This part gathers compressed air at the outlet end of a brazed aluminium aftercooler and passes it to the outlet. The core's end is 210 mm wide and 95 high; its nine flat tubes have bores 83 mm high, with 6 mm of solid metal above and below to weld to. Plates 8 mm thick will close both ends within the 210 mm. An outlet socket with a spigot of 50 mm, 8 mm long, goes into the middle of the far wall, and a valve and hose of 5 kg hang on it. A pressure sensor's G1/4 fitting enters from above, 40 mm out from the core and 75 mm from the middle. The cabinet's side is 140 mm from the core. Condensate collects at the bottom. Design for 13 bar; 300 a year.

A channel of constant section suits extrusion, in 6063 that welds to the core. It is 60 mm deep and 95 high, cut to 194 mm so that the two end plates make up 210. Inside, the walls run straight for 10.5 mm and then close in an arch of 41.5 mm radius. Pressure thus mainly pulls on the lips and hardly bends them: 1.3 × 83 / (2 × 6) = 9 MPa on average. The lips are 6 mm thick like the metal they meet, and bevelled by 4.5 mm so the weld goes through. The crown is 8 mm, as long as the socket's spigot. The arch also leaves about 13 mm of metal or more where the sensor's thread comes, which 6 mm lips couldn't offer. That thread and the 50 mm hole are milled afterwards.

The model, in OpenSCAD:

```openscad
// Outlet header. The line pressure is read through its top, clear of the condensate and of all welds.

$fn = 192;
eps = 0.01;

G14 = [13.157, 1.337];  // major diameter, pitch
DRILL_POINT = 140;
CORE_H = 95;
FIN_H = 12;
AIR_TUBE = 10;
AIR_TUBES = 9;
AIR_W = AIR_TUBES * (AIR_TUBE + FIN_H) + FIN_H;
HEADER_DEEP = 60;
HEADER_T = 8;
AIR_SPIGOT = 50;
HEADER_LIP = 6;      // thickness at the core
HEADER_BEVEL = 4.5;  // the bevel in which it is welded through
HEADER_ARCH = CORE_H / 2 - HEADER_LIP;

LINE_PORT = [HEADER_DEEP / 2 + 10, 75, CORE_H];
LINE_PORT_THREAD = 14;
LINE_PORT_DEPTH = 28;

// A tapped hole, down from its mouth at the origin; the thread is cut at its major diameter.
module tapped_hole(size, finished, depth) {
    d = round((size[0] - size[1] + 0.01) * 10) / 10;
    point = d / 2 / tan(DRILL_POINT / 2);
    translate([0, 0, -finished])
        cylinder(d = size[0], h = finished + eps);
    translate([0, 0, -depth])
        cylinder(d = d, h = depth);
    translate([0, 0, -depth - point])
        cylinder(r1 = 0, r2 = d / 2, h = point + eps);
}

// Open toward the core at x = 0; a cap closes each end. It is arched inside, so that the pressure pulls on the welds and hardly bends them:
// 21 MPa at their roots at 13 bar, and a range of 14 when the line is filled to 8.6 bar and emptied.
module header_channel(width) {
    length = width - 2 * HEADER_T;
    spring_line = HEADER_DEEP - HEADER_T - HEADER_ARCH;
    rotate([90, 0, 0])
        difference() {
            linear_extrude(length, center = true)
                polygon([
                    [0, HEADER_BEVEL],
                    [HEADER_BEVEL, 0],
                    [HEADER_DEEP, 0],
                    [HEADER_DEEP, CORE_H],
                    [HEADER_BEVEL, CORE_H],
                    [0, CORE_H - HEADER_BEVEL]
                ]);
            linear_extrude(length + 2 * eps, center = true)
                hull()
                    for (x = [-spring_line, spring_line])
                        translate([x, CORE_H / 2])
                            circle(HEADER_ARCH);
        }
}

module air_header() {
    difference() {
        header_channel(AIR_W);
        translate([0, 0, CORE_H / 2])
            rotate([0, 90, 0])
                cylinder(d = AIR_SPIGOT, h = HEADER_DEEP + eps);
    }
}

difference() {
    air_header();
    // line pressure
    translate(LINE_PORT)
        tapped_hole(G14, LINE_PORT_THREAD, LINE_PORT_DEPTH);
}
```
